This part closes the top of a vehicle's sheet metal body round a service hatch. Deck, lid and robot arm are screwed down to it. Coordinates: x from the steering pin (forward is minus), y from the middle.

- Body outline outside: (-35, ±75), (-116, ±283), (-474, ±283), (-515, ±167); walls 2 thick.
- Lid: from x = -398 back, y to ±243, with a foam seal.
- M4 from above, deck: (-330, ±262), (-150, ±262). Lid: (-388, ±110), (-310, ±233), (-130, ±233), (-50, ±60).
- M6 from above, nose plate: (-460, ±145), (-460, ±205), (-460, ±255), (-422, ±55).
- Arm at (-400, 205): round foot 107 across, four M6 on a 96 circle at 45°, cables through its middle, 105 N m peak.
- Antenna stud M12: (-305, 263).
- A computer, 158 × 130 with its feet, goes in through the hatch.
- 50 a year.

A flat frame does all of this, so it is laser cut in one piece from 2 mm S235 and welded into the body. Its outside is 2.1 mm inside the body's outline: the wall and a 0.1 mm seam gap.

The sheet is too thin to tap, so the screws go into clinch nuts pressed in from below. They need round holes of 5.4 mm for M4 and 8.7 mm for M6, twelve of each. The arm's peak moment pulls on two of its screws with about 105 / 0.087 / 2 = 600 N each, which draws the nuts into the sheet and not out of it.

The hatch is 438 mm wide and 311 mm long at the middle, ample for the computer. It leaves a 24 mm ledge under the lid's front and sides for the seal and screws. Round the arm it keeps 72 mm of solid sheet from the arm's axis. Its corners have a radius of 6 mm. A 25 mm hole takes a grommet for the arm's cables.

CAD program (OpenSCAD, mm):

```openscad
// Front rim.

$fn = 96;

CLEAR_12 = 13.5;  // ISO 273, medium
CLINCH_4 = 5.4;  // self-clinching nuts: shank
CLINCH_6 = 8.7;
ARM_X = -400;
ARM_Y = 205;
FOOT_CIRCLE = 96;
SHEET = 2;
FIT_UP = 0.1;
NOSE = -515;
WING_FRONT = -474;
WING_BACK = -116;
BULKHEAD = -35;
TUB_HALF = 167;
DECK_HALF = 283;
BULKHEAD_HALF = 75;
LOBE = 58;
LID_HALF = 243;
LID_FRONT = -398;
LEDGE = 24;
VEE_ANGLE = atan2(BULKHEAD - WING_BACK, DECK_HALF - BULKHEAD_HALF);
PLATE_SCREWS = [for (p = [[-460, 145], [-460, 205], [-460, 255], [-422, 55]], side = [-1, 1]) [p[0], side * p[1]]];
DECK_SCREWS = [for (x = [-330, -150], side = [-1, 1]) [x, side * 262]];
LID_SCREWS = [for (p = [[-388, 110], [-310, 233], [-130, 233], [-50, 60]], side = [-1, 1]) [p[0], side * p[1]]];
GROMMET = 25;
ANTENNA_AT = [-305, 263];

// The points of a bolt circle.
function circle_of(diameter, count, turn = 0) =
    [for (k = [0:count - 1]) diameter / 2 * [cos(turn + k * 360 / count), sin(turn + k * 360 / count)]];

// x on the inside of the body's slanting back wall at this y, less the seam gap.
function vee_inside(y) =
    BULKHEAD - (y - BULKHEAD_HALF) * tan(VEE_ANGLE) - (SHEET + FIT_UP) / cos(VEE_ANGLE);

// An outline from its half at +y.
function both_sides(points) =
    concat(points, [for (i = [len(points) - 1:-1:0]) [points[i][0], -points[i][1]]]);

function about(middle, points) = [for (p = points) middle + p];

FOOT_SCREWS = about([ARM_X, ARM_Y], circle_of(FOOT_CIRCLE, 4, 45));

// The body's outline from above.
module plan() {
    polygon(both_sides([
        [BULKHEAD, BULKHEAD_HALF],
        [WING_BACK, DECK_HALF],
        [WING_FRONT, DECK_HALF],
        [NOSE, TUB_HALF]
    ]));
}

// The opening under the lid.
module hatch() {
    half = LID_HALF - LEDGE;
    across = LEDGE + 4;
    offset(r = 6) offset(delta = -6)
        difference() {
            polygon(both_sides([
                [BULKHEAD - across, BULKHEAD_HALF],
                [vee_inside(half) - across, half],
                [LID_FRONT + LEDGE, half]
            ]));
            translate([ARM_X, ARM_Y]) circle(LOBE + 14, $fn = 192);
        }
}

module holes(points, diameter) {
    for (p = points) translate(p) circle(d = diameter);
}

// Welded into the top of the tub: deck, lid and arm are screwed to it.
module rim() {
    linear_extrude(SHEET)
        difference() {
            offset(delta = -SHEET - FIT_UP) plan();
            hatch();
            holes(concat(DECK_SCREWS, LID_SCREWS), CLINCH_4);
            holes(concat(PLATE_SCREWS, FOOT_SCREWS), CLINCH_6);
            holes([[ARM_X, ARM_Y]], GROMMET);
            holes([ANTENNA_AT], CLEAR_12);
        }
}

rim();
```
